Behind its suction slot a floor robot drags a dry wiping cloth, which the user peels off and washes. Datum: body centre (x forward), floor z 0. The cloth hangs from two hook-and-loop patches, 30 mm long and 25 mm wide, at x −8, y ±51, whose lower faces are at z 4. A rubber scraper touches the floor at x 14. Two rear wheels, 27 mm in diameter and 11 mm wide, turn at x −63, y ±68. The cloth should press on the floor with less than 1 N, so that the driven wheels keep their grip, and must tolerate a millimetre of change in height. Sold with each robot, it is needed 100,000 times a year.

A cloth pressed flat under the robot would take weight off the wheels whenever the height changed. Here only the tail touches the floor, as a soft leaf.

The cloth is microfibre on a heat-set backing, 2 mm thick, die-cut to 63 × 136 mm and then bent hot over a form. The front lies flat on the patches with its underside 2 mm above the floor. Behind them it slopes down at 10° between two wide bends, and the last 15 mm lies flat and wipes. It is drawn as it rests on the floor; the knee is set further down in forming, which gives the pressure. I estimate about 0.7 N, to be tested.

The rear edge ends at x −54. At the cloth's height of 2 mm the wheels begin at about −56, so it stays clear of them. Corners of 10 mm radius keep the edge from folding under.

The part in CadQuery (millimetres):

```python
"""Mop cloth. Microfibre on a heat-set polyester backing of 0.3. Its front hangs clear of the floor on the patches; its tail is a soft leaf spring,
which the floor lifts by 3 mm: it wipes with about 0.7 N, and a millimetre more or less takes no weight to speak of off the wheels."""

import math
import cadquery as cq

UNDER_Z = 7
PATCH_THICK = 1.5
MOP_X, MOP_HALF, MOP_THICK, MOP_CORNER = (-54, 9), 68, 2, 10
MOP_KNEE_X = -24
MOP_SLOPE = 10
MOP_BEND_R = 20


def polar(r, angle, centre=(0, 0)):
    return centre[0] + r * math.cos(math.radians(angle)), centre[1] + r * math.sin(math.radians(angle))


def mop_ramp():
    """The length of the straight between the cloth's knee and its heel."""
    drop, slope = UNDER_Z - 2 * PATCH_THICK - MOP_THICK, math.radians(MOP_SLOPE)
    return (drop - (2 * MOP_BEND_R + MOP_THICK) * (1 - math.cos(slope))) / math.sin(slope)


rear, front = MOP_X
top, outer = UNDER_Z - 2 * PATCH_THICK, MOP_BEND_R + MOP_THICK
knee = (MOP_KNEE_X, top - outer)
heel = polar(outer + MOP_BEND_R, 90 + MOP_SLOPE, polar(mop_ramp(), 180 + MOP_SLOPE, knee))

plan = (
    cq.Workplane("XY", origin=((rear + front) / 2, 0, -1))
    .box(front - rear, 2 * MOP_HALF, UNDER_Z + 1, centered=(True, True, False))
    .edges("|Z")
    .fillet(MOP_CORNER)
)
cloth = (
    cq.Workplane("XZ")
    .moveTo(front, top)
    .lineTo(knee[0], top)
    .threePointArc(polar(outer, 90 + MOP_SLOPE / 2, knee), polar(outer, 90 + MOP_SLOPE, knee))
    .lineTo(*polar(MOP_BEND_R, 270 + MOP_SLOPE, heel))
    .threePointArc(polar(MOP_BEND_R, 270 + MOP_SLOPE / 2, heel), (heel[0], heel[1] - MOP_BEND_R))
    .lineTo(rear, heel[1] - MOP_BEND_R)
    .lineTo(rear, heel[1] - outer)
    .lineTo(heel[0], heel[1] - outer)
    .threePointArc(polar(outer, 270 + MOP_SLOPE / 2, heel), polar(outer, 270 + MOP_SLOPE, heel))
    .lineTo(*polar(MOP_BEND_R, 90 + MOP_SLOPE, knee))
    .threePointArc(polar(MOP_BEND_R, 90 + MOP_SLOPE / 2, knee), (knee[0], knee[1] + MOP_BEND_R))
    .lineTo(front, knee[1] + MOP_BEND_R)
    .close()
    .extrude(MOP_HALF, both=True)
    .intersect(plan)
)

result = cloth
```
